A service cart has three identical shelves, joined by posts at their corners. 60,000 are needed a year. Datum: the underside of the corners.

- Corner plugs stand at ±328 mm along and ±180 mm across. Over their crush ribs they are flat ovals, 30.8 x 48.8 mm at the datum, narrowing upward by 0.6° a side.
- Post ends, 32 x 50 mm outside with a 1.5 mm wall, bear at the datum and 52 mm above it.
- Carries 425 N, spread out.
- Takes a 530 x 325 mm container flat and holds a 2 litre spill.
- Bins hook over either end. The end faces are 315 mm from the middle. The hook needs an edge 38 mm above the datum, about 12 mm wide at the top, with its inner face sloped 5°. Its lip drops 10 mm behind the edge and reaches 32 mm in.
- Goods below need the space lower than 25 mm under the datum.
- Wiped daily with hot water and detergent.

The shelf has to be tray, beam and corner joint at once. At 60,000 a year, one PP injection moulding does all three.

The deck lies 17 mm below the rim, so 602 x 384 mm inside holds 3.9 litres. It also leaves room for the hook's lip. The deck is 3.5 mm thick. The ribs under it are about 2.6 mm at their root, three quarters of the deck's thickness, so faint sink marks may show on top. They reach 12 mm below the datum in the middle, where bending is greatest, and rise toward the rim.

The rim is a channel, open below. Its outer wall and top are 3 mm thick; its inner wall is 1.9 mm at the lower edge, 3.4 mm at the deck's surface and 2.4 mm at the top. Each corner block is cored through with the plug's 0.6° taper, 0.3 mm smaller than the crush ribs, so the plug wedges without play. Its walls are 2.4 to 2.8 mm and give the post ends a seat above and below. Every recess opens up or down, so the tool needs no slides. The sprue enters at the middle rib crossing, underneath.

The part in CadQuery (millimetres):

```python
"""Shelf."""

from math import radians, tan
import cadquery as cq

post_x, post_y = 328, 180
post_w, post_d = 32, 50
post_wall = 1.5
side_draft, core_draft = 1, 0.6
bore_w = post_w - 2 * post_wall
flat = post_d - post_w
tray_l, tray_w, deck_z = 630, 412, 21
rim_h, rim_w, rim_draft = 38, 14, 5
block_w, block_h = 36, 52
line_count, line_pitch, line_w, line_h = 5, 65, 4, 0.5
wall, deck_t, sprue_d = 3, 3.5, 6
rib_t, columns, rows = 2.2, 10, 12  # ribbed underside
belly_h, belly_angle = 12, 10  # the ribs deepen toward the middle
grip = 0.3
socket_w = bore_w + grip + 0.1 + 2 * block_h * tan(radians(core_draft))  # its narrow top passes a plug's end


def oval(w, z, h, taper=0):
    """A flat oval prism, long in y, from height z; it narrows away from there."""
    return cq.Workplane(origin=(0, 0, z)).slot2D(w + flat, w, 90).extrude(h, taper=taper)


inner_l, inner_w = tray_l - 2 * rim_w, tray_w - 2 * rim_w
step_x, step_y = (inner_l + 2 * rib_t) / columns, (inner_w + 2 * rib_t) / rows
cell_l, cell_w, channel = step_x - rib_t, step_y - rib_t, rim_w - 2 * wall
spread = 2 * belly_h * tan(radians(core_draft))

rim_y = (tray_w - rim_w) / 2
outline = (
    cq.Sketch()
    .rect(tray_l, tray_w)
    .push([(0, -rim_y), (0, rim_y)])
    .rect(2 * post_x - 2, rim_w)
    .reset()
    .clean()
)
shelf = cq.Workplane().placeSketch(outline).extrude(rim_h, taper=side_draft)
recess = (
    cq.Workplane(origin=(0, 0, deck_z))
    .placeSketch(cq.Sketch().rect(inner_l, inner_w).vertices().fillet(5))
    .extrude(rim_h, taper=-rim_draft)
)
shelf = shelf.cut(recess)
shelf = shelf.faces("|Z").faces(">Z[-2]").edges().fillet(2)
shelf = shelf.edges(">Z").fillet(1.5)
lines = (
    cq.Workplane(origin=(0, 0, deck_z))
    .rarray(1, line_pitch, 1, line_count)
    .slot2D(inner_l - 8, line_w)
    .extrude(line_h, taper=60)
)
shelf = shelf.union(lines)

block = oval(block_w, 0, block_h, side_draft).val()
# The tapered passage through a corner block
socket = oval(socket_w, 0, block_h, core_draft).val()
corners = cq.Workplane().rarray(2 * post_x, 2 * post_y, 2, 2)
shelf = shelf.union(corners.eachpoint(lambda loc: block.moved(loc)))
shelf = shelf.cut(corners.eachpoint(lambda loc: socket.moved(loc)))

# The belly, the cells between its ribs, and the channel inside the rim
belly_run = belly_h / tan(radians(belly_angle))
belly = (
    cq.Workplane()
    .rect(inner_l, inner_w)
    .workplane(offset=-belly_h)
    .rect(inner_l - 2 * belly_run, inner_w - 2 * belly_run)
    .loft()
)
shelf = shelf.union(belly)
cells = (
    cq.Workplane(origin=(0, 0, -belly_h))
    .rarray(step_x, step_y, columns, rows)
    .rect(cell_l + spread, cell_w + spread)
    .extrude(belly_h + deck_z - deck_t, taper=core_draft)
)
shelf = shelf.cut(cells)
channels = (
    cq.Sketch()
    .rarray(step_x, tray_w - rim_w, columns, 2)
    .rect(cell_l, channel)
    .reset()
    .rarray(tray_l - rim_w, step_y, 2, rows)
    .rect(channel, cell_w)
    .reset()
    .rarray(tray_l - rim_w + 3, tray_w - rim_w, 2, 2)
    .rect(channel + 2, channel)
    .reset()
    .rarray(2 * post_x, 2 * post_y, 2, 2)
    .slot(flat, block_w, angle=90, mode="s")
    .reset()
)
shelf = shelf.cut(cq.Workplane().placeSketch(channels).extrude(rim_h - wall, taper=side_draft))
sprue = (
    cq.Workplane(origin=(0, 0, -belly_h))
    .circle(sprue_d / 2)
    .extrude(belly_h + deck_z - deck_t, taper=-core_draft)
)
shelf = shelf.union(sprue)

result = shelf
```
